A small robot arm turns on a flange above a fixed ring. If it overruns, a piece on the flange must hit a sliding stop in the ring. Design that piece. Heights are from the flange's underside, radii from the turning axis.

- Flange: steel, 10 mm thick, rim at radius 67. It may be pocketed and tapped from below, between two M5 screws that fill their threads in it at radius 62, 16° to either side of the piece.
- Ring: its top lies 1 mm below the flange. A channel in it, radius 58 to 66.5 and open inward, is 9 mm deep from the flange. Inward of it, fixed screw heads reach up to 6 mm below the flange, and a fixed body of radius 45 up to 0.5 mm below it.
- Stop: an upright horn with flat sides, 11 mm wide, at radius 58 to 64, ending 0.5 mm below the flange. Its foot, 28 mm wide, rises to 8.5 mm below the flange. It stands opposite the piece at mid-travel.
- Contact: 170.6° from the middle, both ways.
- Load: 12 kN along the circle at radius 62, rarely.
- An optional M6 stop screw stands on the ring at radius 73, and the piece must meet it too.
- A 2.5 mm setting blade marks zero at the outer end.
- 1,500 a year.

The blow is the whole job, so I start at the tooth. It hangs 8 mm below the flange and is 7.3 mm thick radially, which clears the channel's outer wall. Its flanks are milled at 9.4° either way, so that each lies flat on the horn at contact, and leave it 9.4 mm wide in the middle. The force acts about 4.25 mm below the root: 12,000 × 4.25 / (7.3 × 9.4² / 6) = 475 MPa. That calls for quenched and tempered 42CrMo4, milled from flat bar and blackened.

Two M4 screws of class 8.8 would shear at about 2 × 8.8 × 480 = 8 kN. The tooth therefore grows from a plate 25 wide and 5 thick that sits in a close pocket of the flange, whose walls take the push; the screws hold it up and keep it from tipping. One of the flange's M5 screws stands 2 mm behind each wall and backs it. The plate's nose runs out to radius 79, where it meets the optional stop screw, and carries the zero groove.

The model, in OpenSCAD:

```openscad
// Striker of J1, the arm's turning axis, which is the z axis here. The flange's underside lies at z = 189, and the nose points to -x.

$fn = 96;
eps = 0.01;

J1_RANGE = 170;  // to either side
ZERO_MARK = 2.5;  // a setting blade drops into the grooves on both sides of a joint at its zero
CLEAR_M4 = 4.5;
J1_SEAT = 170;
CHANNEL_DEPTH = 8;
DOG_HORN = 11;
STRIKER_X = [-79, -44];  // its nose meets a screw in the ring's range stop thread
STRIKER_W = 25;
STRIKER_T = 5;
STRIKER_SCREWS = [[-50.5, -6.5], [-50.5, 6.5]];
STRIKER_TOOTH_X = [-65.8, -58.5];  // its tooth meets the dog's horn so many degrees beyond the range of J1
J1_OVERRUN = 0.6;
HOLLOW_25_OUT_Z = 21;

J1_OUTPUT = J1_SEAT + HOLLOW_25_OUT_Z;
J1_FLANGE_BOTTOM = J1_OUTPUT - 2;
STRIKER_TOP = J1_FLANGE_BOTTOM + STRIKER_T;
STRIKER_BOTTOM = J1_FLANGE_BOTTOM - CHANNEL_DEPTH;

nose = STRIKER_X[0];
tail = STRIKER_X[1];
outer = STRIKER_TOOTH_X[0];
inner = STRIKER_TOOTH_X[1];

module oblong(u0, u1, v0, v1) {
    translate([u0, v0]) square([u1 - u0, v1 - v0]);
}

module steps() {
    oblong(nose - 4, outer, -20, 20);
    oblong(inner, tail + 4, -20, 20);
}

module flanks_of_the_tooth() {
    for (k = [0, 1])
        mirror([0, k])
            rotate(180 - J1_RANGE - J1_OVERRUN > 0 ? J1_RANGE + J1_OVERRUN - 180 : 0)
                oblong(outer - 8, inner + 8, -DOG_HORN / 2, 7.5);
}

module screws() {
    for (p = STRIKER_SCREWS)
        translate([p[0], p[1], J1_FLANGE_BOTTOM - 1])
            cylinder(d = CLEAR_M4, h = STRIKER_T + 2);
}

module zero_mark() {
    translate([0, 0, J1_FLANGE_BOTTOM - 0.5])
        linear_extrude(STRIKER_T + 1)
            hull()
                for (x = [nose - 3, nose + 2])
                    translate([x, 0]) circle(d = ZERO_MARK);
}

difference() {
    translate([nose, -STRIKER_W / 2, STRIKER_BOTTOM])
        cube([tail - nose, STRIKER_W, STRIKER_TOP - STRIKER_BOTTOM]);
    translate([0, 0, STRIKER_BOTTOM - eps])
        linear_extrude(CHANNEL_DEPTH + eps)
            union() {
                steps();
                flanks_of_the_tooth();
            }
    screws();
    zero_mark();
}
```
